Sixteen twin rollers carry our tracked vehicle on its belts. This part joins a roller's two wheels and turns with them on two bearings; 480 a year.

All sizes are from the roller's middle, the same on both sides:
- Nylon wheels, 55 mm bore, from 66 to 116 mm. The track's side push must not shift them. A DIN 471 circlip, 55 × 2, is in stock.
- Bearings 6204, 47 mm outside, from 96 to 110 mm.
- Shaft seals, 47 mm outside and 7 mm wide, outer face at 123 mm.
- A fixed spindle, 25 mm thick, runs through.
- The arms that hold the spindle begin at 127 mm.

When a track stands on one stone, a roller takes 1.6 kN. It turns at about 500 rpm in mud and water.

Stress doesn't size this part. Each wheel's middle is only 12 mm from its bearing's, so 0.8 kN makes about 10 N m, near 1 MPa in the tube. The bearings and wheels set the diameters, and aluminium saves weight sixteen times over. I turn it from 6061-T6 tube and anodise it against mud.

It is 246 mm long, ending flush with the seals and 4 mm short of the arms. Between the wheels it is 58 mm thick, which leaves a shoulder on the inside of each. Outside each wheel is a groove of 52 mm diameter, 2.15 mm wide, for the circlip, so side push is taken both ways. The seats are 55.08 mm, a light press in nylon. That press alone won't last in the wet: nylon that swells by 0.15 % has lost the 0.08 mm, and in water it swells more. The wheels would then creep round on their seats and wear. So each seat has a straight knurl of 1 mm pitch from 74 to 88 mm, clear of the bearing, rolled up to 55.6 mm. Its ridges bite into the nylon, and hold until the wheel's bore has grown by 1 %. The model shows each knurl as a plain band.

The bearing seats are bored to 46.97 mm. The outer ring turns under the load here, and a loose one would creep and wear the aluminium. The bore narrows to 41 mm between the bearings, which gives them a shoulder and clears the spindle by 8 mm all round. A 43 mm bore would leave that shoulder too low: a 0.5 mm chamfer reaches out to 44 mm there and the bearing's flat face ends at 45 mm, so at most 0.5 mm of width would take the side push. A 6204 wants 41.4 mm or less here. I therefore chamfer the 41 mm bore by only 0.2 mm, so that the shoulder starts at 41.4 mm and is 1.8 mm wide under the bearing's flat face.

CAD program (OpenSCAD, mm):

```openscad
// Roller tube, along z from one end. The roller's middle, from which w is measured, is at z = 123.

$fn = 96;
eps = 0.01;

SIDES = [1, -1];
WHEEL_W = [66, 116];
WHEEL_BORE = 55;
ROCKER_W = 127;
ROLLER_TUBE_D = 58;
ROLLER_BORE = 41;

SMALL = [20, 47, 14];  // 6204, ISO 15: bore, outside, width
P7 = 0.03;
SEAL_RING = [25, 20, 17];
CIRCLIP = [52, 2.15];
TUBE_W = WHEEL_W[1] + 7;
ROLLER_BEARING_W = ROCKER_W - SEAL_RING[2] - SMALL[2];
ROLLER_SEAT = SMALL[1] - P7;  // the outer ring turns under the load, in aluminium
WHEEL_SEAT = WHEEL_BORE + 0.08;
WHEEL_KNURL = [74, 88];  // straight, 1 mm pitch, clear of the bearing, as nylon swells in the wet
KNURL_D = 55.6;  // over the ridges, which are drawn as a plain band
EDGE = 0.5;
KNURL_EDGE = (KNURL_D - WHEEL_SEAT) / 4;
SHOULDER_EDGE = 0.2;  // a small chamfer, as a 6204 wants its shoulder to start at 41.4 or less


// The half section of a cylinder between two stations, with both its edges chamfered.
module band(d, w0, w1, edge = EDGE) {
    polygon([
        [0, w0],
        [d / 2 - edge, w0],
        [d / 2, w0 + edge],
        [d / 2, w1 - edge],
        [d / 2 - edge, w1],
        [0, w1]
    ]);
}

// The half section of the bore and the bearing's seat, from the middle to one end.
module bored() {
    polygon([
        [-1, -1],
        [ROLLER_BORE / 2, -1],
        [ROLLER_BORE / 2, ROLLER_BEARING_W - SHOULDER_EDGE],
        [ROLLER_BORE / 2 + SHOULDER_EDGE, ROLLER_BEARING_W],
        [ROLLER_SEAT / 2, ROLLER_BEARING_W],
        [ROLLER_SEAT / 2, TUBE_W - EDGE],
        [ROLLER_SEAT / 2 + EDGE + eps, TUBE_W + eps],
        [-1, TUBE_W + eps]
    ]);
}

// The groove outside a wheel.
module circlip_groove() {
    translate([CIRCLIP[0] / 2, WHEEL_W[1]])
        square([ROLLER_TUBE_D, CIRCLIP[1]]);
}

module half_section() {
    difference() {
        union() {
            band(WHEEL_SEAT, -TUBE_W, TUBE_W);
            band(ROLLER_TUBE_D, -WHEEL_W[0], WHEEL_W[0]);
            for (k = SIDES)
                mirror([0, k < 0 ? 1 : 0])
                    band(KNURL_D, WHEEL_KNURL[0], WHEEL_KNURL[1], KNURL_EDGE);
        }
        for (k = SIDES)
            mirror([0, k < 0 ? 1 : 0]) {
                bored();
                circlip_groove();
            }
    }
}

translate([0, 0, TUBE_W])
    rotate_extrude()
        half_section();
```
